A small centrifugal fan holds a window cleaning robot on the glass: it must give 2.8 kPa at 20,000 rpm with 0.025 N m at most. This piece is its bladed half. Depths count from the face of the motor shaft's 7 mm collar toward the inlet.

The shaft is 4 mm across with a flat 1.5 mm from its axis, and an M3 thread for a nut begins at a depth of 6.2 mm. The shaft turns counter-clockwise, seen from the motor. A separate shroud with a 27.4 mm eye will be fixed on and grooved to suit the blades; its inner face lies at a depth of 8.4 mm. The rotor is balanced once it is on its motor. Behind the collar's face, a fixed plate lies 0.5 mm away and the motor's screw heads 0.1 mm, out to radius 15.3. Fixed vanes start at radius 32.3. The motor needs cooling air drawn through three holes at radius 12.5 behind this piece. Air is damp. Yearly need: 50,000.

Pressure comes from tip speed. At 62 mm and 20,000 rpm the rim runs at 65 m/s, and 1.2 x 65² = 5.1 kPa leaves room for 2.8 kPa after losses. The same speed puts about 1,360 x 65² = 5.7 MPa into the rim, which is easy for glass-filled nylon.

Nine blades, swept back by 55°, run from radius 15 to 29.8. They are 1.1 mm thick at the free edge and a little thicker at the 1.5 mm back plate, so they leave the mould straight. Each edge carries a pointed ridge 0.3 mm high that melts into the shroud's groove in ultrasonic welding.

Nine ribs on the back, 0.8 mm high from radius 17 to 30, pull cooling air through the motor. They start outside the screw heads.

The hub is 6.5 mm long, so the nut clamps it against the collar before its thread runs out. A flat in the 4.1 mm bore takes the torque.

CAD program (CadQuery, mm):

```python
"""Impeller. The face of the shaft's collar is z = 46.5, and the inlet lies toward -z."""

import math
import cadquery as cq

DRAFT = 0.7  # degrees, on blades and ribs
LEAN = math.tan(math.radians(DRAFT))
LEAD_IN = 0.3
INLET_D, IMPELLER_D, BLADES, BLADE_T = 24, 62, 9, 1.1
BLADE_LINE = (INLET_D / 2 + 3.6, IMPELLER_D / 2 - 1.8, -55)  # inner radius, outer radius, sweep
BLADE_Z = 37.7
BACK_Z = 44
PLATE_T = 1.5
DIRECTOR_H, DIRECTOR_TIP, DIRECTOR_ANGLE = 0.3, 0.1, 60  # the ridge on each blade's edge, which melts into the shroud's groove in welding
IMPELLER_HUB_Z, FAN_SHAFT_D, FAN_SHAFT_FLAT = (40, 46.5), 4, 1.5
BACK_RIB_R, BACK_RIB_H = 17, 0.8  # ribs on the impeller's back draw cooling air down through the motor


def polar(r, angle):
    return (r * math.cos(math.radians(angle)), r * math.sin(math.radians(angle)))


def turned(*corners):
    """A solid of revolution about Z, from a section through (x, z)."""
    return cq.Workplane("XZ").polyline(corners).close().revolve(360, (0, 0, 0), (0, 1, 0))


def flatted_bore(d, left, right, z0, z1):
    """A seat between flats at x = left and x = right, with a lead-in all round its mouth at z0."""
    throat_z = z0 + math.copysign(LEAD_IN, z1 - z0)
    flats = (
        cq.Workplane("XZ")
        .polyline([(left - LEAD_IN, z0), (right + LEAD_IN, z0), (right, throat_z), (right, z1), (left, z1), (left, throat_z)])
        .close()
        .extrude(d, both=True)
    )
    return turned((0, z0), (d / 2 + LEAD_IN, z0), (d / 2, throat_z), (d / 2, z1), (0, z1)).intersect(flats)


def curved_blade(r0, r1, sweep, thick, z0, z1, lean=LEAN):
    """A blade from radius r0 to r1, swept round by so many degrees, drafted from z0 toward z1."""
    ends = [
        cq.Workplane("XY", origin=(0, 0, z))
        .moveTo(*polar(r0, 0))
        .threePointArc(polar((r0 + r1) / 2, sweep * 0.6), polar(r1, sweep))
        .offset2D(width / 2)
        .val()
        for z, width in ((z0, thick + 2 * lean * abs(z1 - z0)), (z1, thick))
    ]
    return cq.Workplane(obj=cq.Solid.makeLoft(ends, True))


z0, z1 = IMPELLER_HUB_Z
impeller = turned(
    (0, z0), (3.6, z0), (4.2, BACK_Z - 1), (6, BACK_Z), (IMPELLER_D / 2, BACK_Z),
    (IMPELLER_D / 2, BACK_Z + PLATE_T), (6.3, BACK_Z + PLATE_T), (5.8, z1), (0, z1),
)

blade = curved_blade(*BLADE_LINE, BLADE_T, BACK_Z, BLADE_Z)
director = curved_blade(*BLADE_LINE, DIRECTOR_TIP, BLADE_Z, BLADE_Z - DIRECTOR_H, math.tan(math.radians(DIRECTOR_ANGLE / 2)))
blade = blade.union(director)

rib_end = IMPELLER_D / 2 - 1
rib = (
    cq.Workplane("XY", origin=(0, 0, BACK_Z + PLATE_T))
    .center((BACK_RIB_R + rib_end) / 2, 0)
    .rect(rib_end - BACK_RIB_R, BLADE_T)
    .extrude(BACK_RIB_H, taper=DRAFT)
)

for k in range(BLADES):
    angle = 360 * k / BLADES
    impeller = impeller.union(blade.rotate((0, 0, 0), (0, 0, 1), angle))
    impeller = impeller.union(rib.rotate((0, 0, 0), (0, 0, 1), angle))

result = impeller.cut(flatted_bore(FAN_SHAFT_D + 0.1, -FAN_SHAFT_D, FAN_SHAFT_FLAT + 0.05, z1, z0))
```
